Two openings in the top of a plastic hull, one for a battery and one for a bilge pump, need sealing against the aluminium deck plate above.

In plan, x aft from a line 10 ahead of the hull's bow and w from the centre line:
- Battery opening: 482 x 96, middle at x 1210, w 510. Pump opening: 130 x 96, middle at x 775, w 510. Corner radius 10 on both; the deck has the same openings.
- Twelve screws clamp deck to hull, each through a steel spacer 14 across and 4 high, which sets the gap. They stand at w 510 ±58: x 1210 ±55 and ±215, and x 775 ±30.

Rain and spray that get between deck and hull elsewhere must run out again. The spacers have to stay put while the deck is lowered. The hull's top is moulded and not quite flat. Outdoors, -5 to 40 °C; two per boat, 120 a year.

A moulded hull top is uneven, so the seal has to be soft and thick: closed-cell EPDM sponge, 6 mm, squeezed to 4 by the spacers. That third of its height fills hollows, and closed cells do not soak up water.

It seals only round the two openings, with a band 24 mm wide. A sheet over the whole deck would hold the water that should drain. A strip 24 wide joins the two rings, so one piece goes down and both sit in the right place.

The twelve spacers stand in the band itself. Their holes are 13.6 mm, a little under the spacers' 14, so the foam grips them until the deck is on. On the inner side 3.2 mm of foam remains between hole and opening, and 7.2 mm outside.

The shape is flat, and at 120 a year it is laser-cut from sheet without a die.

The part in OpenSCAD (millimetres):

```openscad
// Deck gasket. It seals the two openings only, so that the deck drains past it. Spacers at the clamps' screws set its squeeze.

$fn = 96;

BAY_X = 1210;  // battery opening
BAY_W = 510;
BAY_SIZE = [482, 96];
BAY_R = 10;
SUMP_X = 775;  // bilge pump opening
SUMP_SIZE = [130, BAY_SIZE[1]];
OPENINGS = [[BAY_X, BAY_SIZE], [SUMP_X, SUMP_SIZE]];
SEAL_T = 6;
SEAL_LAND = [24, 24];
BAY_SCREW_W = 58;  // round each opening, screws draw the hull's skin up to spacers in the deck gasket
CLAMP_PITCHES = [[55, 215], [30]];
CLAMP_SCREWS = [
    for (n = [0 : len(OPENINGS) - 1], u = CLAMP_PITCHES[n], i = [-1, 1], k = [-1, 1])
        [OPENINGS[n][0] + i * u, BAY_W + k * BAY_SCREW_W]
];
CLAMP_SPACER_D = 14;

module rounded_rectangle(size, r) {
    offset(r = r)
        square([size[0] - 2 * r, size[1] - 2 * r], center = true);
}

// Round holes at these spots.
module holes(spots, d) {
    for (spot = spots)
        translate(spot)
            circle(d = d);
}

// These openings, as [x, size], each widened by the land that laps it.
module openings(which, land = [0, 0]) {
    for (o = which)
        translate([o[0], BAY_W])
            rounded_rectangle(o[1] + 2 * land, BAY_R);
}

linear_extrude(height = SEAL_T, center = true)
    difference() {
        union() {
            openings(OPENINGS, land = SEAL_LAND);
            translate([(SUMP_X + BAY_X) / 2, BAY_W])
                square([BAY_X - SUMP_X, SEAL_LAND[0]], center = true);
        }
        openings(OPENINGS);
        holes(CLAMP_SCREWS, CLAMP_SPACER_D - 0.4);
    }
```
